A three-finger gripper closes when a spindle pulls a round nut back toward the robot. This part sits on the end of a 27 mm stem, guides the nut and carries the fingers' pivots. From the stem's end face, the nut (27 mm across, 14 long) starts at 26 mm and travels 15 mm back. A 14 mm nose on the stem reaches 11 mm beyond that face, through this part. Three links, 4 mm thick and 120° apart, swing out from the nut to the fingers. Each finger is a pair of bars 5.2 mm apart on a 2 mm pin, 35 mm from the axis and 16 mm beyond the end face. The stem has two M3 threads 4.5 mm behind its end, at 60° and 180° from one finger. The pull peaks at 380 N. It works dry, in workshop dust. 1,000 a year.

Guide and pivots must agree closely, so they are one piece: a 33 mm tube turned from 6061 with a disc left on it, from which three posts are milled.

- **Pull:** an inner collar 1.8 mm thick rests on the stem's end and takes the 380 N. The two countersunk M3 screws only lock the cage.
- **Posts:** 5 mm thick, to fit between the bars, and 6 mm along the axis. Each takes 127 N at 18.5 mm from the tube: 2,350 / (5 x 6² / 6) = 78 MPa. Their roots are rounded at the sides only, to 4.2 mm. The corners in front and behind, where this bending peaks, are drawn sharp: the turning tool must leave a 0.5 mm radius there.
- **Slots:** three, 4.7 mm wide and open at the front, pass the links. They also stop the nut from turning with the spindle.
- **Pivot holes:** reamed to 2.05 mm, so the pins turn freely.

Three windows open the tube between the posts.

The model, in FreeCAD:

```python
"""Gripper cage. Z runs along its axis, away from the robot; the stem's end face is at z = 150, and one finger lies toward +x."""

import math
import FreeCAD as App
import Part
from FreeCAD import Vector

ORIGIN, X, Y, Z = Vector(0, 0, 0), Vector(1, 0, 0), Vector(0, 1, 0), Vector(0, 0, 1)
CLEARANCE = {3: 3.4, 4: 4.5, 5: 5.5, 6: 6.6, 8: 9, 12: 13.5}
SUNK_HEAD = {3: 6.7, 4: 9, 5: 11.2, 6: 13.4}
STEM_D = 27
STEM_TO = 150
CAGE_D, CAGE_FROM, CAGE_TO, CAGE_WINDOW, CAGE_SLOT, LOCK_AT = 33, 141, 190, (152, 182, 10), 170, 145.5
LOCK_ANGLES = (60, 180)
POST_AT, POST_THICK, POST_WIDTH, PIVOT_R, COLLAR_BORE = 166, 5, 6, 35, 20
LINK_THICK = 4
PIN_D = 2


def polar(r, angle, centre=(0, 0)):
    return (centre[0] + r * math.cos(math.radians(angle)), centre[1] + r * math.sin(math.radians(angle)))


def swung(corners, angle, centre=(0, 0)):
    return [(*polar(v, angle + 90, polar(u, angle, centre)), *rest) for u, v, *rest in corners]


def outline(corners, level):
    """A polygon with rounded corners (u, v, radius), as a face."""
    points = [Vector(u, v, level) for u, v, radius in corners]
    arcs = []
    for k, tip in enumerate(points):
        radius = corners[k][2]
        a = (tip - points[k - 1]).normalize()
        b = (points[(k + 1) % len(points)] - tip).normalize()
        turn = math.atan2(a.cross(b).z, a.dot(b))
        leg = radius * math.tan(abs(turn) / 2)
        middle = tip + (b - a).normalize() * (radius * (1 / math.cos(turn / 2) - 1))
        arcs.append((tip - a * leg, middle, tip + b * leg))
    edges = []
    for before, (start, middle, end) in zip(arcs[-1:] + arcs, arcs):
        if (start - before[2]).Length > 1e-6:
            edges.append(Part.LineSegment(before[2], start).toShape())
        edges.append(Part.Arc(start, middle, end).toShape())
    return Part.Face(Part.Wire(edges))


def turned(profile):
    """Revolves corners (radius, height) about the Z axis."""
    points = [Vector(r, 0, z) for r, z in profile]
    return Part.Face(Part.makePolygon(points + points[:1])).revolve(ORIGIN, Z, 360)


POST_FROM, POST_TO, POST_TIP, PIVOT_D = POST_AT - POST_WIDTH / 2, POST_AT + POST_WIDTH / 2, PIVOT_R + POST_WIDTH / 2, PIN_D + 0.05
CAGE = [(STEM_D / 2 + 0.5, CAGE_FROM), (CAGE_D / 2 - 0.5, CAGE_FROM), (CAGE_D / 2, CAGE_FROM + 0.5),
        (CAGE_D / 2, POST_FROM), (POST_TIP - 1, POST_FROM), (POST_TIP, POST_FROM + 1), (POST_TIP, POST_TO - 1), (POST_TIP - 1, POST_TO), (CAGE_D / 2, POST_TO),
        (CAGE_D / 2, CAGE_TO - 0.5), (CAGE_D / 2 - 0.5, CAGE_TO), (STEM_D / 2 + 0.5, CAGE_TO), (STEM_D / 2, CAGE_TO - 0.5),
        (STEM_D / 2, STEM_TO + 1.8), (COLLAR_BORE / 2, STEM_TO + 1.8), (COLLAR_BORE / 2, STEM_TO), (STEM_D / 2, STEM_TO),  # the collar bears the spindle's pull
        (STEM_D / 2, CAGE_FROM + 0.5)]
THIRDS = (0, 120, 240)


def post_gap():
    """What is milled from the disc between two finger posts."""
    hub, root, lean = CAGE_D / 2 + 0.2, 4.2, math.radians(20)
    flank = [((hub - POST_THICK / 2 * math.sin(lean)) / math.cos(lean), POST_THICK / 2, root), (POST_TIP + 6, POST_THICK / 2, root)]
    return [(*polar(POST_TIP + 6, 80), root), *swung([(u, -v, r) for u, v, r in flank[::-1]], 120),
            *((*polar(hub / math.cos(lean / 2), a), hub - 1) for a in (90, 70, 50, 30)), *flank, (*polar(POST_TIP + 6, 40), root)]


def cage_window():
    """The window toward -x, with round corners."""
    low, high, width = CAGE_WINDOW
    box = Part.makeBox(6, width, high - low, Vector(-17, -width / 2, low))
    return box.makeFillet(1.7, [e for e in box.Edges if e.BoundBox.XLength > 5])


def cage_screw():
    """A countersunk clearance hole through the wall, toward +x."""
    r, sink = CLEARANCE[3] / 2, SUNK_HEAD[3] / 2
    neck = CAGE_D / 2 - (sink - r)
    inner = CAGE_D / 2 - 4
    hole = Part.makeCylinder(r, neck - inner, Vector(inner, 0, LOCK_AT), X)
    head = Part.makeCone(r, sink + 1, sink + 1 - r, Vector(neck, 0, LOCK_AT), X)
    return hole.fuse(head)


window = cage_window()
gap = outline(post_gap(), POST_FROM - 0.5).extrude(Z * (POST_WIDTH + 1))
slot_width = LINK_THICK + 0.7
link_slot = Part.makeBox(10, slot_width, CAGE_TO - CAGE_SLOT + 1, Vector(10, -slot_width / 2, CAGE_SLOT))
pivot = Part.makeCylinder(PIVOT_D / 2, POST_THICK + 2, Vector(PIVOT_R, -POST_THICK / 2 - 1, POST_AT), Y)
screw = cage_screw()

cage = turned(CAGE)
for cutter in (window, gap, link_slot, pivot):
    for angle in THIRDS:
        cage = cage.cut(cutter.rotated(ORIGIN, Z, angle))
for angle in LOCK_ANGLES:
    cage = cage.cut(screw.rotated(ORIGIN, Z, angle))

result = cage.removeSplitter()
Part.show(result)
```
